Cover the left side of a mower's engine bay, from the upright side plate up to the frame rail.

Datum: the rear one of two M8 threads in the plate's outer face. "Ahead" is away from the panel end.

- Second thread: 340 mm ahead, same height.
- Two seats with M8 threads, sloping down outwards at 16°: one 137 mm inboard, 21 behind, 101 up; one 112 mm inboard, 202 ahead, 94 up.
- The end cover's edge runs from 52 mm behind, at the plate, to 98 mm behind at 142 mm inboard.
- The nose begins 382 mm ahead at the plate, 328 at 102 mm inboard.
- The track passes 32 mm outside the plate.
- The frame rail, a 40 mm tube, runs level 85 mm up. Its axis is 163 mm inboard at the datum and 131 mm inboard 316 ahead.
- A round bearing flange, 115 mm across, stands on the plate's outer face, its centre 170 mm ahead and 108 below.

The hot engine needs at least 150 cm² of openings here, before a grille that is fixed inside. People lean on it, and it is hosed down. 200 a year.

Two planes have to be covered, the upright plate and the 16° seats, so a single sheet with one long bend fits both. I use 2 mm DC01, cut by laser and folded with a 3 mm inside radius.

The skirt lies flat on the plate and adds only 2 mm there, so the track stays clear. The sloping top rests on the two inner seats. Four 9 mm holes take the M8 bolts. The ends follow the neighbours' edges with gaps of about 2 to 4 mm at the end cover and more at the nose, which take up welding errors in the frame.

Four slanted openings, each 55 mm wide along the cover, let heat out. They get shorter towards the front, as the inner edge runs outwards. Together they open about 171 cm². The strips of sheet between them tie the inner edge to the bend and give room for the grille's studs.

The part in build123d (millimetres):

```python
"""Side cover left.

Drawn as the right cover, then mirrored. The origin is on the ground in the mower's middle; x points right, y ahead, z up.
The brief's datum lies at (-368, -270, 470)."""

import math
from build123d import *

SIDES = (-1, 1)  # left, right
CLEAR = {3: 3.4, 4: 4.5, 5: 5.5, 6: 6.6, 8: 9, 10: 11, 12: 13.5, 16: 17.5}  # clearance holes
EDGE_BREAK = 0.3  # the brush takes this off the cut edges of sheet blanks
SKIN = 2  # sheet of all covers
SKIN_BEND = 3
BODY_HALF = 370
COVER_END_X = 226
COVER_CORNER_Y = -322
WING_Z, WING_FALL, WING_SKIRT = 533.5, 16, 425  # side covers
WING_NEAR, WING_FAR, WING_END_Y = (210, -366), (260, 46), 108
VENTS, VENT_Y, VENT_PITCH, VENT_W, VENT_SKEW = 4, -291, 97, 55, 24
VENT_OUT, VENT_IN, VENT_STEP = 343, 247, 11
WING_BOLTS = ((231.3, -291), (256.5, -68))
SKIRT_BOLT_Y, SKIRT_BOLT_Z = (-270, 70), 470
SPREAD = 5.7  # the frame rail's angle, which the vents' inner edges follow


def tan(degrees):
    return math.tan(math.radians(degrees))


def sin(degrees):
    return math.sin(math.radians(degrees))


def cos(degrees):
    return math.cos(math.radians(degrees))


def aim(at, axis, x=None):
    """A place whose z runs along axis."""
    return Location(Plane(origin=at, z_dir=axis, x_dir=x))


def outward(side, x, y, z):
    """A place on the left or right whose z points away from the middle and whose y points up."""
    return aim((side * x, y, z), (side, 0, 0), (0, side, 0))


def rounded(points, radius):
    """A polygon with round corners; a third number in a point is its own radius."""
    with BuildSketch() as outline:
        with BuildLine():
            Polyline(*(p[:2] for p in points), close=True)
        make_face()
        for p in points:
            if r := p[2] if len(p) > 2 else radius:
                fillet(outline.vertices().sort_by_distance((p[0], p[1], 0))[0], r)
    face = outline.sketch.face()
    return face if face.normal_at().Z > 0 else -face


def folded(points, t, radius):
    """The section of a sheet t thick whose middle runs through points, with that inner bend radius."""
    spots = [Vector(*p) for p in points]
    ways = [(b - a).normalized() for a, b in zip(spots, spots[1:])]
    radii = radius if isinstance(radius, tuple) else (radius,) * len(ways)
    faces = []
    for side in SIDES:
        face = []
        for k, spot in enumerate(spots):
            before, after = ways[max(k - 1, 0)], ways[min(k, len(ways) - 1)]
            mitre = (before + after) / (1 + before.dot(after))
            corner, turn = spot + Vector(-mitre.Y, mitre.X) * (side * t / 2), before.cross(after).Z
            face.append((corner.X, corner.Y, radii[k - 1] + t * (turn * side < 0) if abs(turn) > 1e-6 else 0))
        faces.append(face)
    return rounded(faces[0] + faces[1][::-1], 0)


def cut_edges(sheet, start):
    """The edges of the skin that runs from the face start on round the bends."""
    owners, skin, edges = {}, [start], []
    for face in sheet.faces():
        for edge in face.edges():
            owners.setdefault(edge, []).append(face)
    for face in skin:
        for edge in face.edges():
            other, at = next(f for f in owners[edge] if f != face), edge.position_at(0.5)
            if other.normal_at(at).dot(face.normal_at(at)) < 0.99:
                edges.append(edge)
            elif other not in skin:
                skin.append(other)
    return edges


def brushed(sheet, side=None, shortest=0):
    """A sheet piece with its cut edges broken, on both skins or on the one that looks along side; as_cut is the piece before the brush.

    Edges no longer than shortest would stay sharp; here all are broken."""
    with BuildPart() as piece:
        add(sheet)
        flats = piece.faces().filter_by(GeomType.PLANE).sort_by(SortBy.AREA, reverse=True)
        facing = lambda way: flats.filter_by(lambda f: f.normal_at().dot(Vector(way)) > 0.99)
        skins = [facing(side)[0]] if side else [flats[0], facing(-flats[0].normal_at()).sort_by_distance(flats[0].center())[0]]
        chamfer([edge for skin in skins for edge in cut_edges(piece.part, skin) if edge.length > shortest], EDGE_BREAK)
    piece.part.as_cut = sheet
    return piece.part


WING = {s: Plane(origin=(s * BODY_HALF, 0, WING_Z), x_dir=(cos(WING_FALL), 0, -s * sin(WING_FALL)), z_dir=(s * sin(WING_FALL), 0, cos(WING_FALL))) for s in SIDES}


def down_wing(x):
    """Across a side cover's slope, from its outer edge."""
    return (x - BODY_HALF) / cos(WING_FALL)


def vent(k):
    """Corners of a vent on the right cover's slope."""
    y, inner = VENT_Y + k * VENT_PITCH, VENT_IN + k * VENT_STEP
    back = (VENT_OUT - inner) * tan(VENT_SKEW)
    lean = VENT_W * tan(SPREAD)
    return [(down_wing(inner), y - back, 8), (down_wing(VENT_OUT), y, 3), (down_wing(VENT_OUT), y + VENT_W, 12), (down_wing(inner + lean), y - back + VENT_W + lean * tan(VENT_SKEW), 3)]


def make_side_cover_right():
    near = COVER_CORNER_Y + 3
    knee = (BODY_HALF - SKIN / 2, WING_Z + SKIN / 2 * tan(WING_FALL) - SKIN / 2 / cos(WING_FALL))
    edge = [(down_wing(WING_NEAR[0]), WING_NEAR[1], 2), (down_wing(COVER_END_X), WING_NEAR[1]), (-6, near), (60, near), (60, WING_END_Y), (-6, WING_END_Y), (down_wing(WING_FAR[0]), WING_FAR[1], 2)]
    with BuildPart() as cover:
        with BuildSketch(Plane.XZ):
            add(folded([(knee[0] - 170, knee[1] + 170 * tan(WING_FALL)), knee, (knee[0], WING_SKIRT)], SKIN, SKIN_BEND))
        extrude(amount=400, both=True)
        with BuildSketch(WING[1]):
            add(rounded(edge, 0))
        extrude(amount=150, both=True, mode=Mode.INTERSECT)
        with BuildSketch(WING[1]):
            for k in range(VENTS):
                add(rounded(vent(k), 0))
            with Locations(*((down_wing(x), y) for x, y in WING_BOLTS)):
                Circle(CLEAR[8] / 2)
        extrude(amount=-SKIN, mode=Mode.SUBTRACT)
        with Locations(*(outward(1, BODY_HALF, y, SKIRT_BOLT_Z) for y in SKIRT_BOLT_Y)):
            Hole(CLEAR[8] / 2, SKIN)
    return brushed(cover.part)


with BuildPart() as cover:
    add(mirror(make_side_cover_right().as_cut, Plane.YZ, mode=Mode.PRIVATE))

result = brushed(cover.part)
```
